A strain wave gear needs a rigid internal gear, fixed in the housing, for its flexible cup to roll in. This one also centres the motor adapter. Heights run from its motor-side face.

- Cup: 100 teeth on a 63.5 mm pitch circle, facing heights 3 to 13 mm. Bent, its tips reach 65.6 mm across at two opposite places.
- The ratio is to be 50:1, with the cup as output.
- Housing: recess 81 H6, 10 mm deep, from height 3 to 13 mm, with a 1.5 mm corner radius. Its first 1.5 mm are widened to 86 mm, for an 80 × 2 mm O-ring that lies round the ring gear's rim and seals against the adapter. In the recess's floor are twenty M3 threads on 73.5 mm, from 9°, and a 3 mm pin at 0° on that circle, standing 3 mm out.
- Adapter: recess 81 H6, 3.3 mm deep, over the motor-side end. No screw head may stand proud.
- Torque: 186 Nm momentary, in grease.
- The shop grinds round surfaces only. Yearly need: 600.

A cup with 100 teeth gives 50:1 when the ring has two more, so 102. I turn the ring from cast ductile iron tube and broach the gaps. They are straight-sided at 26°, 1.08 mm wide at the tips before relief. The tips are eased by 0.09 mm over 0.2 mm, to let entering teeth pass. Roots at 65.8 mm clear the bent cup by 0.1 mm a side.

The first 3 mm carry no full teeth. Their 66 mm bore lets the broach through and leaves a 7.5 mm wall, which holds the counterbores: 6 mm across and 3 mm deep, with about 0.75 mm of metal on either side. Behind the tooth roots only the 3.4 mm screw holes and the pin's hole remain, about 2 mm away.

Twenty M3 screws at 3 kN hold 20 × 3 kN × 0.15 × 36.75 mm = 331 Nm by friction. The pin only clocks the ring, so its hole is an easy 3.1 mm.

The rim is ground last, true to the teeth, at 80.99 mm over its whole length. One diameter then fits both recesses.

CAD program (CadQuery, mm):

```python
"""Circular spline."""

from math import cos, degrees, radians, sin, tan
import cadquery as cq

EDGE = 0.3  # broken edges
CLOSE_FIT = 0.01  # off the rim, which stands in the H6 recesses of the housing and the adapter
CLEAR = {3: 3.4, 5: 5.5, 6: 6.6}
RING_TEETH = 102
TOOTH_BAND = 10
RING_TIP_D, RING_ROOT_D = 64.5, 65.8
RING_GAP, RING_FLANK = 1.08, 26  # a gap's width at the tips, before their relief, and the slope of its flanks
TIP_RELIEF, TIP_RELIEF_H = 0.09, 0.2  # on the ring's teeth: an entering tip passes 0.08 clear, twice the wind-up at 186 Nm
RING_D = 81  # one ground diameter centres it in the housing, and the adapter on it
RING_PILOT_H = 3  # proud of the housing; the teeth begin behind it
RING_H = RING_PILOT_H + TOOTH_BAND
RING_MOUTH_D = 66  # the pilot's bore, clear of the tooth roots
RING_CORNER = 1.5  # its lead-in, and the radius in the housing's recess
RING_PCD, RING_SCREWS = 73.5, 20  # M3; their friction holds 330 Nm
RING_CBORE_D = 6  # takes knurled heads too; as deep as the pilot is high
RING_DOWEL_HOLE, RING_DOWEL_DEPTH = 3.1, 4


def polar(d, angle):
    return d / 2 * cos(radians(angle)), d / 2 * sin(radians(angle))


def ring_flank(depth, side=1, angle=0):
    """A point on one flank of the ring's gap at that angle, depth behind the tooth tips."""
    d = RING_TIP_D + 2 * depth
    width = RING_GAP - 2 * depth * tan(radians(RING_FLANK)) + 2 * TIP_RELIEF * max(0, 1 - depth / TIP_RELIEF_H) ** 2
    return polar(d, angle + side * degrees(width / d))


RING_DEPTH = (RING_ROOT_D - RING_TIP_D) / 2
RING_MOUTH_H = RING_PILOT_H - (RING_MOUTH_D - RING_TIP_D) / 2
RING_SECTION = [
    (RING_MOUTH_D, 0), (RING_D - CLOSE_FIT, 0), (RING_D - CLOSE_FIT, RING_H), (RING_TIP_D, RING_H),
    (RING_TIP_D, RING_PILOT_H), (RING_MOUTH_D, RING_MOUTH_H)]

ring = (
    cq.Workplane("XZ")
    .polyline([(d / 2, z) for d, z in RING_SECTION]).close()
    .revolve(360, (0, 0), (0, 1))
    .faces("<Z").edges().chamfer(EDGE)
    .faces(">Z").edges(cq.selectors.RadiusNthSelector(0)).chamfer(EDGE)
    .faces(">Z").edges(cq.selectors.RadiusNthSelector(-1)).chamfer(RING_CORNER)
)

mouth = -0.02
gap = (
    cq.Workplane("XY")
    .moveTo(*ring_flank(mouth, -1))
    .threePointArc(ring_flank(TIP_RELIEF_H / 2, -1), ring_flank(TIP_RELIEF_H, -1))
    .lineTo(*ring_flank(RING_DEPTH, -1))
    .lineTo(*ring_flank(RING_DEPTH))
    .lineTo(*ring_flank(TIP_RELIEF_H))
    .threePointArc(ring_flank(TIP_RELIEF_H / 2), ring_flank(mouth))
    .close()
    .extrude(RING_H)
)
gaps = cq.Workplane("XY").polarArray(0, 0, 360, RING_TEETH).eachpoint(gap.val())
ring = ring.cut(gaps)

ring = (
    ring.faces("<Z").workplane(origin=(0, 0, 0))
    .polarArray(RING_PCD / 2, 180 / RING_SCREWS, 360, RING_SCREWS)
    .cboreHole(CLEAR[3], RING_CBORE_D, RING_PILOT_H)
    .faces(">Z").workplane(origin=(0, 0, RING_H))
    .pushPoints([(RING_PCD / 2, 0)])
    .cskHole(RING_DOWEL_HOLE, RING_DOWEL_HOLE + 2 * EDGE, 90, RING_DOWEL_DEPTH)
)

result = ring
```
